Four upright wires grip a sample tube; two of them stay still, and this block holds those two and guides the moving half. Datums are the front face of the slide it is fixed to, that slide's lower edge and the gripper's middle plane, for y, z and x. The slide has M3 clearance holes at x = ±5.5, z = 5.5. The wires, 1.5 mm thick, hang at x = ±3.6, y = 19.75 and end 20 mm below the edge, with a 3 x 10 mm tube sensor looking down between them. The moving half closes against y = 22.25. It runs on a 7 mm rail, 28 mm long, lying at z = 11, x = -10, with M2 screws at y = 4.5 and 19.5. A 4 mm shoulder screw with an M3 end stands forwards at x = 10, z = 15.5 and carries a 7 N spring. 150 a year.

All these parts must stand true to each other, so they share one block of 6061, milled and anodised, with its cross holes made in a jig.

The body is 28 mm wide, 11 mm high and reaches from the slide to the closing face, 22.25 mm. Its top is the rail's seat. On the right a lug rises to z = 19.5, as the spring's screw stands above the rail's level. An M3 thread 7 mm deep holds it.

The wires sit in 1.55 mm holes, 8 mm deep. The blind ends set how far the wires hang out, so a bent one is replaced without measuring. An M2.5 set screw from each side clamps them at z = 3, below the rail's threads.

The sensor has a 3.05 mm hole right through, and its lead leaves at the top. Two M3 threads in the rear take the screws from the slide.

CAD program (build123d, mm):

```python
"""Anchor block. Holds the two fixed fingers, the tube sensor and the jaw's rail; the spring's screw stands in its lug.

Here the slide's front face lies at y = 95 and its lower edge at z = 197; x = 0 is the gripper's middle plane.
"""

import math
from build123d import *

SIDES = (-1, 1)
UP = (0, 0, 1)
DOWN = (0, 0, -1)
FORE = (0, 1, 0)
AFT = (0, -1, 0)
PITCH = {2: 0.4, 2.5: 0.45, 3: 0.5, 4: 0.7, 5: 0.8}  # ISO metric coarse
READER_Y = 118
COLUMN_FRONT = 80
SLIDE_FRONT = COLUMN_FRONT + 15
SLIDE_LOW = 197
GRIP_Y = READER_Y
FINGER_D = 1.5
FINGER_L = 28
FINGER_TIP = 177
FINGER_X = 3.6
FIXED_ROW = GRIP_Y - 3.25
JAW_ROW = GRIP_Y + 1.75
PARTING = (FIXED_ROW + JAW_ROW) / 2
NOSE_HALF = 14
NOSE_TOP = 208
SET_Z = 200
GRIP_RAIL_X = -10
GRIP_RAIL_Y = 109.5
GRIP_RAIL_HOLES = (-10, 5)
GUIDE_AT = (10, 212.5)
LUG_W = 8
ANCHOR_SCREWS = [(s * 5.5, 202.5) for s in SIDES]
CUT = Mode.SUBTRACT
HANGING = (Align.CENTER, Align.CENTER, Align.MAX)


def into(spot, way):
    """The place of a hole or screw that enters at spot and runs that way."""
    return Location(Plane(spot, z_dir=-Vector(way)))


def rod(spots, way, d, length, mode=Mode.ADD):
    with Locations(*[into(spot, way) for spot in spots]):
        Cylinder(d / 2, length, align=HANGING, mode=mode)


def drilled(spots, way, d, depth, mouth=0):
    """Holes, with a 90 degree countersink out to the diameter mouth."""
    rod(spots, way, d, depth, CUT)
    if mouth:
        with Locations(*[into(spot, way) for spot in spots]):
            Cone(d / 2, mouth / 2, (mouth - d) / 2, align=HANGING, mode=CUT)


def tapped(spots, way, d, depth):
    """Blind threads; the core hole runs three pitches deeper."""
    drilled(spots, way, d - PITCH[d], depth + 3 * PITCH[d])
    drilled(spots, way, d, depth)


def across(y):
    """A sketch plane with x and z as its axes; its extrusions run to the rear."""
    return Plane.XZ.offset(-y)


def corners(sketch, *points):
    """The sketch's vertices at these points."""
    return [v for v in sketch.vertices() if any(math.dist((v.X, v.Y), p) < 0.01 for p in points)]


def finger_holes(y):
    drilled([(s * FINGER_X, y, SLIDE_LOW) for s in SIDES], UP, FINGER_D + 0.05, FINGER_TIP + FINGER_L - SLIDE_LOW)
    for s in SIDES:
        tapped([(s * NOSE_HALF, y, SET_Z)], (-s, 0, 0), 2.5, NOSE_HALF - FINGER_X)


lug, top = NOSE_HALF - LUG_W, GUIDE_AT[1] + LUG_W / 2
with BuildPart() as block:
    with BuildSketch(across(PARTING)) as face:
        Polygon((-NOSE_HALF, SLIDE_LOW), (NOSE_HALF, SLIDE_LOW), (NOSE_HALF, top), (lug, top), (lug, NOSE_TOP), (-NOSE_HALF, NOSE_TOP), align=None)
        fillet(corners(face, (lug, NOSE_TOP)), 3.2)
    extrude(amount=PARTING - SLIDE_FRONT)
    tapped([(x, SLIDE_FRONT, z) for x, z in ANCHOR_SCREWS], FORE, 3, 8)
    tapped([(GUIDE_AT[0], PARTING, GUIDE_AT[1])], AFT, 3, 7)
    tapped([(GRIP_RAIL_X, GRIP_RAIL_Y + y, NOSE_TOP) for y in GRIP_RAIL_HOLES], DOWN, 2, 4.2)
    finger_holes(FIXED_ROW)
    drilled([(0, FIXED_ROW, SLIDE_LOW)], UP, 3.05, NOSE_TOP - SLIDE_LOW)  # the sensor's lead leaves at the top

result = block.part
```
